- The part closes a clamp over a 16 mm thin-walled aluminium tube, the fixed arm of a drone.
- Measured from the tube's axis, a flat sheet lies 11 mm above; the cap must bear on it.
- The clamp's lower half ends 0.3 mm below the axis. It has M2.5 threads 12 mm to each side.
- Two M2.5 screws come down through the sheet and this part into those threads. Tightening them, to 0.25 N m, must grip the tube.
- Flight pushes the tube upward with up to 113 N.
- Room along the tube: 6 mm, centred on the screws, as the sheet's rim lies 3 mm from them.
- Outdoor use, damp grass.
- Four per drone, 8,000 a year.

Gripping needs a gap that never closes, so the cap stops 0.3 mm above the axis. With the lower half this leaves 0.6 mm while both seats of 8 mm radius touch the tube.

The block is 28.5 mm wide, 10.7 mm high and 4.5 mm thick, in 6061-T6. Its flat top meets the sheet. Above the tube 3 mm of metal remains. If this crown carried the 113 N alone between the screws, the bending would be 113 x 24 / 4 = 678 N mm, or 100 MPa. The sheet above helps, so that is an upper bound for the flight load alone.

The screws load the crown far more. At 0.25 N m each pulls with about 250 / (0.2 x 2.5) = 500 N, 12 mm from the middle. That is 6,000 N mm, or 890 MPa if the tube bore on the crown only and the sheet gave no help, and 6061-T6 yields at about 275 MPa. The seat's flanks and the sheet do take a share, but how much is not known, so the crown is not yet proven. Before the batch is made, a cap must be tightened on its tube to 0.25 N m and taken off again. If its flat top has bowed or the tube is dented, the cap must be of 7075-T6, which yields at about 500 MPa, and 6 mm thick, which the room allows and which spreads the pull over a third more of the tube. It must then pass the same trial, again at 0.25 N m.

The holes are plain, 2.7 mm, because the thread is in the lower half. They leave 0.9 mm of wall on each face, so they are drilled in a jig.

The outline is milled through one thickness, and both faces get a 0.3 mm edge break that keeps the seat from scoring the tube.

The model, in FreeCAD:

```python
"""Root clamp cap, drawn upside down: the tube's axis is z, and the flat face that meets the sheet lies at y = -11."""

import math

import FreeCAD as App
import Part
from FreeCAD import Vector

CLEAR = 2.7
EDGE = 0.3  # edge break and lead-in of machined pieces
TUBE_D = 16
GAP = 22  # twice the sheet's height above the tube's axis
CLAMP_T = 4.5
ROOT_WIDTH, ROOT_SCREW, ROOT_SPLIT = 28.5, 12, 0.6


def slab(outline, thickness):
    """An outline cut from plate, with both edges broken."""
    cut = outline.translated(Vector(0, 0, -thickness / 2)).extrude(Vector(0, 0, thickness))
    rims = [e for e in cut.Edges if abs(e.CenterOfMass.z) > thickness / 2 - 0.01]
    return cut.makeChamfer(EDGE, rims)


def root_half_outline():
    r = 0.5  # corner radius
    bore = TUBE_D / 2
    side, top, bottom = ROOT_WIDTH / 2, -ROOT_SPLIT / 2, -GAP / 2
    k = r * (1 - math.sqrt(0.5))  # from a corner to the middle of its arc, in x and y

    # the rounded lip between the bore and the split face
    centre = Vector(math.sqrt((bore + r) ** 2 - (top - r) ** 2), top - r, 0)
    lip_top = centre + Vector(0, r, 0)
    lip_bore = centre * (bore / (bore + r))
    middle = (lip_top - centre) + (lip_bore - centre)
    middle.normalize()
    lip_middle = centre + middle * r

    # two points make a line, three an arc
    right = [
        (Vector(side - r, bottom, 0), Vector(side - k, bottom + k, 0), Vector(side, bottom + r, 0)),
        (Vector(side, bottom + r, 0), Vector(side, top - r, 0)),
        (Vector(side, top - r, 0), Vector(side - k, top - k, 0), Vector(side - r, top, 0)),
        (Vector(side - r, top, 0), lip_top),
        (lip_top, lip_middle, lip_bore),
    ]
    left = [tuple(Vector(-p.x, p.y, 0) for p in reversed(points)) for points in reversed(right)]
    tube = (lip_bore, Vector(0, -bore, 0), Vector(-lip_bore.x, lip_bore.y, 0))
    base = (Vector(-side + r, bottom, 0), Vector(side - r, bottom, 0))

    edges = []
    for points in [base] + right + [tube] + left:
        curve = Part.LineSegment(*points) if len(points) == 2 else Part.Arc(*points)
        edges.append(curve.toShape())
    return Part.Face(Part.Wire(edges))


cap = slab(root_half_outline(), CLAMP_T)
for x in (ROOT_SCREW, -ROOT_SCREW):
    cap = cap.cut(Part.makeCylinder(CLEAR / 2, GAP, Vector(x, -GAP, 0), Vector(0, 1, 0)))

result = cap
Part.show(result)
```
